Body of a robotic mower's drive wheel, between gearbox shaft and rubber tyre. Datum: the shaft's end, outward positive, mm.

- Shaft: 12 mm round, then a hexagon of 10 across flats from -24 to 0, with an M5 thread in its end.
- Tyre: sits from -21 to +15 on a seat of about 159 diameter, and is stretched on from outside. Inside it has twelve grooves, 3 wide and 2 deep, from its inner edge to +9. Midway between every second pair lies a pocket 12 wide and 2.8 deep, from 0 to +7.
- Trim cover, 152 across: rests on a face at -6. Three hooks, 10 wide, at radius 66.6, catch behind a face at -9.
- The gearbox's cover plate reaches to -26.5.
- Torque 4.5 N m at most; 30 N of weight on the tyre, 40 N with the nose up.
- Sun, wet grass, no paint. 40,000 a year.

Torque has to pass from a small hexagon to a large soft tyre. ASA, coloured through, stands the sun and moulds in one piece.

The hub is 18 mm across, with a hexagon socket that engages for 23 mm. At 4.5 N m the pressure peaks near 12 MPa at the corners. The shaft's end bears on a 3 mm floor, and the M5 screw clamps that floor.

A 3 mm web joins hub and rim, with twelve ribs on its inner side, since the outer side is the cover's seat. Three slots in it take the hooks.

At the tyre, 4.5 N m is 57 N, or 5 N on each of twelve keys. Keys alone wouldn't stop the tyre from walking outward, so six barbs stand between them: ramps on the outside, over which the tyre is stretched, and steep faces on the inside. A flange 4 mm high stops it at the inner edge. Notches through the flange let the mould reach the backs of the barbs.

The model, in CadQuery:

```python
"""Wheel. z runs outward along the axle from the wheel's outer face; the shaft's end, the brief's datum, lies at z = -16."""

import math
import cadquery as cq

TYRE_R = 98
WHEEL_X = 184  # outer face of a wheel
DRAFT = math.tan(math.radians(0.75))
WALL = 3
RIM_R = 79.3
RIM_IN = 76.3
TYRE_Z = (-37, -1)
KEYS, KEY_W, KEY_H, KEY_END = 12, 3, 2, -7
LATCHES, LATCH_W, LATCH_H, LATCH_Z = 6, 12, 2.8, (-16, -9)  # barbs between the keys keep the tyre from walking off
WEB_Z, HUB_Z, HUB_D = -22, (-41, -13), 18
SHAFT_D, SHAFT_FLATS, SHAFT_END = 12, 10, 168  # it ends in a hexagon
HOOK_R = 66.6
HOOK_W = 10


def drafted(x0, x1, y0, y1, z0, z1, draft=DRAFT):
    """A rectangular block, x0 to x1 by y0 to y1 at z0, narrowing toward z1. A negative draft widens it."""
    inset = draft * abs(z1 - z0)
    return (
        cq.Workplane("XY", origin=((x0 + x1) / 2, (y0 + y1) / 2, z0))
        .rect(x1 - x0, y1 - y0)
        .workplane(offset=z1 - z0)
        .rect(x1 - x0 - 2 * inset, y1 - y0 - 2 * inset)
        .loft(ruled=True)
    )


def pattern(shape, count, start=0):
    """Copies of a shape, turned about the axle."""
    return cq.Workplane("XY").newObject(
        [shape.rotate((0, 0, 0), (0, 0, 1), start + 360 * k / count).val() for k in range(count)]
    )


def wheel_keys():
    key = drafted(RIM_R - 1, RIM_R + KEY_H, -KEY_W / 2, KEY_W / 2, TYRE_Z[0] - 1, KEY_END, draft=0.7 * DRAFT)
    return pattern(key, KEYS)


def wheel_latches():
    """The tyre is stretched over their ramps, and its pockets close behind them."""
    (back, front), inside, tip = LATCH_Z, RIM_R - 1, RIM_R + LATCH_H
    side = [(inside, back), (tip, back), (tip, back + 1.2), (RIM_R - 0.2, front), (inside, front)]
    latch = (
        cq.Workplane("YZ")
        .polyline(side)
        .close()
        .extrude(LATCH_W, both=True)
        .intersect(drafted(-LATCH_W / 2, LATCH_W / 2, 0, TYRE_R, back - 1, front + 1))
    )
    return pattern(latch, LATCHES, 180 / KEYS)


def latch_ways():
    """A notch in the flange and a flat on the rim lead up to the back of each latch."""
    half = LATCH_W / 2 + 0.3
    way = drafted(-half, half, RIM_R - 0.25, RIM_R + 10, LATCH_Z[0], TYRE_Z[0] - 4, draft=-DRAFT)
    return pattern(way, LATCHES, 180 / KEYS)


inner, web = TYRE_Z[0] - 2.4, WEB_Z - WALL

wheel = (
    cq.Workplane("XZ")
    .polyline([
        (RIM_IN + 0.3, 0), (RIM_IN, WEB_Z), (HUB_D / 2, WEB_Z), (HUB_D / 2 - 0.15, HUB_Z[1]),
        (0, HUB_Z[1]), (0, HUB_Z[0]), (HUB_D / 2 - 0.25, HUB_Z[0]), (HUB_D / 2, web),
        (RIM_IN, web), (RIM_IN + 0.3, inner), (RIM_R + 4, inner), (RIM_R + 4, TYRE_Z[0]),
        (RIM_R + 0.6, TYRE_Z[0]), (RIM_R, -0.6), (RIM_R - 0.6, 0),
    ])
    .close()
    .revolve(360, (0, 0), (0, 1))
)
wheel = wheel.union(wheel_keys()).union(wheel_latches()).cut(latch_ways())

rib = drafted(HUB_D / 2 - 1, RIM_IN + 1, -1.1, 1.1, web + 1, web - 10, draft=0.8 * DRAFT)
wheel = wheel.union(pattern(rib, 12, 15))

# the shaft's hexagon, its round seat with a lead-in, and the screw's bore
hub_end = cq.Workplane("XY", origin=(0, 0, HUB_Z[0]))
hexagon = hub_end.polygon(6, 2 * (SHAFT_FLATS + 0.15) / math.sqrt(3)).extrude(SHAFT_END - WHEEL_X - HUB_Z[0])
seat_r = (SHAFT_D + 0.2) / 2
seat = (
    cq.Workplane("XZ", origin=(0, 0, HUB_Z[0]))
    .polyline([(0, 0), (seat_r + 0.4, 0), (seat_r, 0.4), (seat_r, 2), (0, 2)])
    .close()
    .revolve(360, (0, 0), (0, 1))
)
bore = hub_end.circle(5.5 / 2).extrude(-HUB_Z[0])
wheel = wheel.cut(hexagon).cut(seat).cut(bore)

hooks = (
    cq.Workplane("XY", origin=(0, 0, web - 1))
    .polarArray(HOOK_R + 1.75, 90, 360, 3)
    .rect(3.7, HOOK_W + 0.6)
    .extrude(WALL + 2)
)
wheel = wheel.cut(hooks)

result = wheel
```
